- Closes one end of a cable box on a machine tool; four cables leave through it.
- The box is folded from 2 mm steel. Datum: the middle of its back wall's sheet (x 0) and its centre line (y 0).
- Outside section to cover: x −1 to 92, y −70 to 70, with 4 mm outer radii at the back. The side at x 92 takes a lid, on a 5 mm thick rim welded inside the opening, which reaches 14 mm in from this wall.
- Power and control cables: two M16 glands, nuts 19 mm across flats.
- Encoder cable and earth wire: two M12 glands, nuts 15 mm across flats.
- A spanner must get round each nut from the lid's side.
- Coolant splashes it, and the cables may be pulled by hand.
- 600 a year.

Each gland clamps the sheet between its body and a nut, so plain holes are enough and no thread is needed. The wall is 2 mm DC01 like the box, and welds to it without burning through either. It is laser cut and coated with the box after welding.

The outline is the box's outer section, with the two back corners rounded to 4 mm so that the weld can be ground flush.

The holes are 16.3 and 12.3 mm, 0.3 over the threads. The M16 glands are at (60, −8) and (26, 0), the M12 ones at (60, 24) and (45, −40). Staggered like this, no two are closer than 32 mm. Even there the nuts' corners stay 12 mm apart, which leaves room for the head of a ring spanner or a socket. A flat spanner would foul the lid's rim, so the nuts are tightened with a cranked ring spanner or a socket, before the cables are drawn through.

CAD program (CadQuery, mm):

```python
"""Box end."""

import cadquery as cq

SHEET = 2
BEND_R = 2
BOX_WIDTH, BOX_HALF, BOX_DEPTH = 92, 69, 122
END_WALL = [(BOX_WIDTH, -BOX_HALF - 1), (BOX_WIDTH, BOX_HALF + 1), (-1, BOX_HALF + 1), (-1, -BOX_HALF - 1)]
GLAND_HOLES = [(16, [(60, -8), (26, 0)]), (12, [(60, 24), (45, -40)])]  # power, control; encoder, earth

result = (
    cq.Workplane("XY", origin=(0, 0, BOX_DEPTH))
    .polyline(END_WALL)
    .close()
    .extrude(SHEET)
    .edges("|Z and <X")
    .fillet(BEND_R + SHEET)
)

for d, points in GLAND_HOLES:
    result = (
        result.faces(">Z")
        .workplane(origin=(0, 0, 0))
        .pushPoints(points)
        .hole(d + 0.3)
    )
```
